On the wrist shaft of a robot arm, a bronze worm wheel and a small ball bearing stand 2 mm apart, and a ring must pass the wheel's side thrust of up to 240 N to the bearing. Counted from the wheel's face, where the shaft steps down from 20 to 15 mm, the bearing begins at 2 mm; its turning inner ring is 17.9 mm across, while its fixed outer ring, from 18.3 mm, and the sleeve round it start at the same plane. The wheel's bore is 20 mm, with a key whose top lies 12 mm from the axis. The space holds grease; 60 a year.

A plain washer can't do this. If it is wide enough to bear on the wheel, it rubs on the bearing's fixed ring; if it is narrow enough for the inner ring, it meets only the shaft's 20 mm step and misses the wheel.

So the ring is stepped. Against the wheel it is 24 mm across and 1.3 mm thick, which covers the bore's edge and the end of the key. Against the bearing it narrows to 17.5 mm for the last 0.7 mm, so it touches only the inner ring. The wide part clears the fixed parts by 0.7 mm, and the narrow end clears the bearing's fixed ring by 0.4 mm all round.

The small face has 63 mm², so 240 N presses with 4 MPa. The bore is 15.05 mm, an easy slide on the shaft. Stainless steel turned from bar keeps its thickness under load, and both faces can be finished parallel.

The part in CadQuery (millimetres):

```python
"""Wrist spacer. z = 0 is the middle of the worm wheel's width: the wheel's face lies at z = -6, the bearing begins at z = -8."""

import cadquery as cq

WRIST_FACE = 12

result = (
    cq.Workplane("XY", origin=(0, 0, -WRIST_FACE / 2))
    .circle(24 / 2)
    .extrude(-(7.3 - WRIST_FACE / 2))
    .union(cq.Workplane("XY", origin=(0, 0, -8)).circle(17.5 / 2).extrude(8 - WRIST_FACE / 2))
    .cut(cq.Workplane("XY", origin=(0, 0, -8)).circle(15.05 / 2).extrude(8 - WRIST_FACE / 2))
)
```
